Design the hub of the track's front wheel. It turns on a fixed 20 mm axle and carries two discs on which the rubber belt runs.

Datum is the wheel's middle plane. The discs are 12 mm thick with a 60 mm bore and six 9 mm holes on an 84 mm circle. They must sit 20 mm apart, so that the belt's drive lugs pass between them. The axle's shoulders are 11.5 mm each side of the datum and locate two 6004 bearings (20 x 42 x 12). Outside each bearing comes a 30 x 47 x 7 lip seal, running on a fixed cap whose flange starts 32 mm from the datum. Grease enters from the axle between the bearings and must reach both.

The belt loads the wheel with 2.6 kN, and 3.5 kN at full recoil, at about 22 rpm in gritty sewage. 40 a year.

A round part with seats at both ends belongs on the lathe. I turn it from 304, since it lives in sewage and the belt never touches it.

A central flange, 100 mm across and 20 mm thick, sets the gap between the discs directly. A 60 mm spigot on each side centres them. The flange has six M8 threads: three screws enter from each side, alternately, so each disc has its own three and no screw meets another.

The hub is 62 mm wide, which leaves 1 mm to each cap's flange. From each end the bore steps from 47 mm for the seal to 42 mm for the bearing, then to 34 mm between them, which leaves a shoulder for the outer rings and a way for the grease. The bearing centres are 35 mm apart and share the 3.5 kN, 1.75 kN each. The wall is 9 mm over the bearings and 6.5 mm over the seals.

The part in build123d (millimetres):

```python
"""Idler hub."""

import math
from build123d import *

EDGE = 0.5  # lead-in on turned edges
PRESS = 0.02  # a bearing's or dowel's seat is this much under it (N7)
WHEEL_BEARING = (20, 42, 12)  # 6004-RS in stainless steel, sealed side out
WHEEL_SEAL = (30, 47, 7)
GEAR_T = 20
HUB_PILOT = 60
HUB_FLANGE = 100
HUB_BOLT_R = 42
HUB_BOLTS = 6
WHEEL_BORE = 34
BEARING_SUNK = WHEEL_SEAL[2] + 0.5  # both lip seals of a wheel face the sludge, and fresh grease from its axle flushes them
IDLER_W = 62


def polar(r, angle, centre=(0, 0)):
    return centre[0] + r * math.cos(math.radians(angle)), centre[1] + r * math.sin(math.radians(angle))


def bolt_circle(r, count, start=0, centre=(0, 0)):
    return [polar(r, start + 360 * k / count, centre) for k in range(count)]


def section(*steps, edge=EDGE):
    """Half section (radius, z) of a turned piece; its square outer corners get a lead-in."""
    with BuildSketch(Plane.XZ) as half:
        Polygon(*steps, align=None)
        corners = []
        for a, b, c in zip(steps[-1:] + steps[:-1], steps, steps[1:] + steps[:1]):
            before, after = Vector(b) - Vector(a), Vector(c) - Vector(b)
            if b[0] > 0 and before.cross(after).Z > 0 and abs(before.dot(after)) < 1e-6 and min(before.length, after.length) > 2.5 * edge:
                corners.append(half.vertices().sort_by_distance(b)[0])
        if edge and corners:
            chamfer(corners, edge)
    return half.sketch


def bores(points, d):
    """Holes along z through the part that is being built."""
    with Locations(*points):
        Hole(d / 2)


HUB_HOLES = bolt_circle(HUB_BOLT_R, HUB_BOLTS)


def wheel_bore(width):
    """The inside of a wheel, from its top to its bottom: at each end the seats of a lip seal and of a 6004 bearing."""
    seal, seat, half = WHEEL_SEAL[1] / 2, (WHEEL_BEARING[1] - PRESS) / 2, width / 2
    step, shoulder = half - WHEEL_SEAL[2], half - BEARING_SUNK - WHEEL_BEARING[2]
    top = [(seal, half), (seal, step), (seat, step), (seat, shoulder), (WHEEL_BORE / 2, shoulder)]
    return top + [(r, -z) for r, z in top[::-1]]


pilot, flange, half, web = HUB_PILOT / 2, HUB_FLANGE / 2, IDLER_W / 2, GEAR_T / 2
with BuildPart() as p:
    revolve(section((pilot, -half), (pilot, -web), (flange, -web), (flange, web), (pilot, web), (pilot, half), *wheel_bore(IDLER_W)), Axis.Z)
    bores(HUB_HOLES, 8)

result = p.part
```
